A vertical ball screw lifts a robot's carriage, and this part holds the screw's two 12 x 28 x 8 mm angular-contact bearings in a base plate 21 mm thick. From the base's top (z = 0), the plate has a 39.5 mm bore right through, an 83.5 mm recess from below up to z -11, and four M5 threads on a 68 mm circle. The bearings' upper face belongs at z -3, with a 20 mm pulley collar turning above it; a cap with a 2 mm spigot closes them from below, by four M4 screws on a 44 mm circle. The nut's position varies, so the bearings must be able to shift 0.6 mm each way before they are fixed. The screw pulls up with at most 1.4 kN steadily, and down with about 0.45 kN when vented; peaks reach 3 kN either way. Plant air; 150 a year.

The pull is nearly always upward, so the flange goes under the base, where the load presses it against the recess and the screws only locate it. In the vented case they carry 0.45 kN between four M5, and 3 kN at a downward peak.

It is turned from 6061 bar, then drilled, tapped and anodised. The flange is 82 mm across and 10 thick, and the boss 38 mm, which leaves 0.75 mm all round in the base. The screw holes are 6.2 mm for M5, and they set the float at 0.6 mm each way. Pockets 5 mm deep sink the heads flush with the underside, and at 10.5 mm wide they let the heads shift too.

The bearing seat is 28 mm in diameter and 18 deep: 16 for the pair and 2 for the cap's spigot. Above it a 23.5 mm hole leaves a shoulder for the outer ring and clears the pulley's collar. The wall round the bearings is 5 mm.

The part in build123d (millimetres):

```python
"""Bearing housing. Holds the ball screw's bearings, and floats in the base until the nut has found its place; the vacuum draws its flange against the base."""

import math
from functools import cache
from build123d import *

LEAD_IN = 0.5
COUNTERBORE = {3: 6, 4: 7.5, 5: 9.5, 6: 10.5}
BASE_T = 21
SCREW_FLANGE, SCREW_FLANGE_T, SCREW_BOSS, SCREW_FLOAT = 82, 10, 38, 0.6  # the housing of the screw's bearings, and how far it can shift each way
B7001 = (12, 28, 8)


def polar(r, angle):
    return r * math.cos(math.radians(angle)), r * math.sin(math.radians(angle))


def circle_of(d, count, start=0):
    return [polar(d / 2, start + 360 / count * k) for k in range(count)]


def up(points, z):
    return [Location((x, y, z), (180, 0, 0)) for x, y in points]


CAP_SCREWS, HOUSING_SCREWS = circle_of(44, 4, 45), circle_of(68, 4)


def section(*corners):
    """Half section of a turned piece from (diameter, z) or (diameter, z, chamfer)."""
    spots, points = [Vector(c[0] / 2, c[1]) for c in corners], []
    for k, corner in enumerate(corners):
        beside = (spots[k - 1], spots[(k + 1) % len(spots)])
        points += [spots[k] + (other - spots[k]).normalized() * corner[2] for other in beside] if any(corner[2:]) else [spots[k]]
    with BuildSketch(Plane.XZ) as sketch:
        Polygon(*points, align=None)
    return sketch.sketch


@cache
def cutter(*steps):
    with BuildPart() as tool:
        revolve(section((0, steps[0][1]), *steps, (0, steps[-1][1])), Axis.Z)
    return tool.part


def sink(sites, *steps):
    tool = cutter(*steps)
    with Locations(*sites):
        add(tool, mode=Mode.SUBTRACT)


def tapped_through(sites, m, depth):
    sink(sites, (m, 0.2), (m, -depth))


SCREW_SEAT = 2 * B7001[2] + 2 - BASE_T  # top of the bearings

seat = SCREW_FLANGE_T - BASE_T
with BuildPart() as housing:
    revolve(section((B7001[1], -BASE_T, LEAD_IN), (SCREW_FLANGE, -BASE_T, LEAD_IN), (SCREW_FLANGE, seat, LEAD_IN), (SCREW_BOSS, seat), (SCREW_BOSS, 0, LEAD_IN), (23.5, 0),
                    (23.5, SCREW_SEAT), (B7001[1], SCREW_SEAT)), Axis.Z)
    head, hole = COUNTERBORE[5] + 1, 5 + 2 * SCREW_FLOAT
    sink(up(HOUSING_SCREWS, -BASE_T), (head, 0), (head, -5), (hole, -5), (hole, -SCREW_FLANGE_T))
    tapped_through(up(CAP_SCREWS, -BASE_T), 4, SCREW_FLANGE_T)

result = housing.part
```
